The motor of a robot joint drives its first planetary stage through this small gear. z = 0 is the gear's front face.

- Three planets with 46 teeth, module 0.8, 20°, at 27.6 mm centre distance, from z = 0.25 to 5.75; the fixed ring has 115 teeth.
- The hollow motor shaft begins at z = 6.15. It is 24 mm outside, with a thread, and can be shaped inside to suit.
- Torque is 3.9 N m continuous at 2,674 rpm, and 19.5 N m at peak, at low speed.
- A fixed-length tube of 11.98 mm passes through the centre at another speed.
- A phenolic flange runs 0.15 mm in front of the gear and may rub on it.
- Grease; one per joint, 1,200 joints a year.

With 115 teeth on the ring and 46 on the planets, the sun has 115 - 2 × 46 = 23. Its roots lie at 16.4 mm. A 12.5 mm bore clears the tube by 0.26 mm all round and leaves almost 2 mm of wall.

A key or screw would cut through that wall, so the gear's own teeth make the joint. They run on for 6 mm, turned down to 19 mm, as a spline into the shaft. At peak they carry 19.5 / 0.0092 = 2.1 kN over 23 teeth, 0.7 mm high and 6 mm long, which is 22 MPa. Bonding takes out the play. The full teeth stop against the shaft's end.

Gear and spline are hobbed in one pass, so they share one axis. Each planet loads the sun with about 700 N at peak, and the gear runs fast at lower load, so it is case-hardened 16MnCr5. The bore is ground afterwards, as the reference for gauging run-out. The flat front face serves as the thrust face.

The part in CadQuery (millimetres):

```python
"""Input sun."""

import math
import cadquery as cq


class Stage:
    def __init__(self, module, sun, planet, ring, width):
        self.module, self.sun, self.planet, self.ring, self.width = module, sun, planet, ring, width


def spaced(count, first=0):
    return tuple(first + 360 / count * k for k in range(count))


def polar(r, angle):
    return r * math.cos(math.radians(angle)), r * math.sin(math.radians(angle))


EDGE = 0.3
GEAR_L = 36
Z_GEARS = 15.5
OUT = Stage(1.5, 21, 18, 57, 11)
IN = Stage(0.8, 23, 46, 115, 5.5)
PRESSURE_ANGLE = 20
BACKLASH = 0.03
tip_d = lambda s, teeth: s.module * (teeth + 2)
stub_d = lambda s: s.module * (s.sun + 0.75)  # a sun's teeth, turned down to a spline
WASHER_T = 0.5
Z_OUT = Z_GEARS + WASHER_T
OUT_SUN_FULL = OUT.width + 0.3
OUT_SUN_SPLINE = 5
SLEEVE_FLANGE_T = 1.1
FLOAT = 0.15
Z_CARRIER, CARRIER_L = Z_OUT + OUT_SUN_FULL, OUT_SUN_SPLINE + SLEEVE_FLANGE_T
Z_IN_SUN = Z_CARRIER + CARRIER_L + FLOAT
IN_SUN_SPLINE, IN_SUN_BORE = 6, 12.5
Z_SHAFT = 39.7
IN_SUN_FULL = Z_SHAFT - Z_IN_SUN


def flank(s, teeth, thickness, root_r, tip_r, count=3):
    """(radius, angle from the tooth's middle) up one involute flank."""
    pitch_r, alpha = s.module * teeth / 2, math.radians(PRESSURE_ANGLE)
    base_r, involute = pitch_r * math.cos(alpha), lambda a: math.tan(a) - a
    low = max(root_r, base_r)
    radii = [low + (tip_r - low) * (k / (count - 1)) ** 1.3 for k in range(count)]
    points = [(r, math.degrees(thickness / pitch_r / 2 + involute(alpha) - involute(math.acos(base_r / r)))) for r in radii]
    return [(root_r, points[0][1])] * (root_r < base_r) + points


def toothed(teeth, side):
    """A wheel's outline from one flank; its first tooth lies on +X."""
    (root_r, root_a), low, middle, tip = side
    outline = cq.Workplane("XY").moveTo(*polar(root_r, -root_a))
    for a in spaced(teeth):
        up, down = ([polar(r, a + way * half) for r, half in (low, middle, tip)] for way in (-1, 1))
        outline = (
            outline.lineTo(*up[0])
            .threePointArc(up[1], up[2])
            .lineTo(*down[2])
            .threePointArc(down[1], down[0])
            .lineTo(*polar(root_r, a + root_a))
        )
        if a < 360 - 1.5 * 360 / teeth:
            outline = outline.lineTo(*polar(root_r, a + 360 / teeth - root_a))
    return outline.close()


def wheel_flank(s, teeth):
    return flank(s, teeth, s.module * math.pi / 2 - BACKLASH, s.module * (teeth / 2 - 1.25), tip_d(s, teeth) / 2 + 0.05)


s = IN
teeth = IN.sun
tip_r, stub_r, bore_r = tip_d(s, teeth) / 2, stub_d(s) / 2, IN_SUN_BORE / 2
length = IN_SUN_FULL + IN_SUN_SPLINE

blank = (
    cq.Workplane("XZ")
    .polyline(
        [
            (bore_r + EDGE, 0),
            (tip_r - EDGE, 0),
            (tip_r, EDGE),
            (tip_r, IN_SUN_FULL),
            (stub_r, IN_SUN_FULL),
            (stub_r, length - EDGE),
            (stub_r - EDGE, length),
            (bore_r + EDGE, length),
            (bore_r, length - EDGE),
            (bore_r, EDGE),
        ]
    )
    .close()
    .revolve(360, (0, 0), (0, 1))
)

result = blank.intersect(toothed(teeth, wheel_flank(s, teeth)).extrude(GEAR_L, both=True))
```
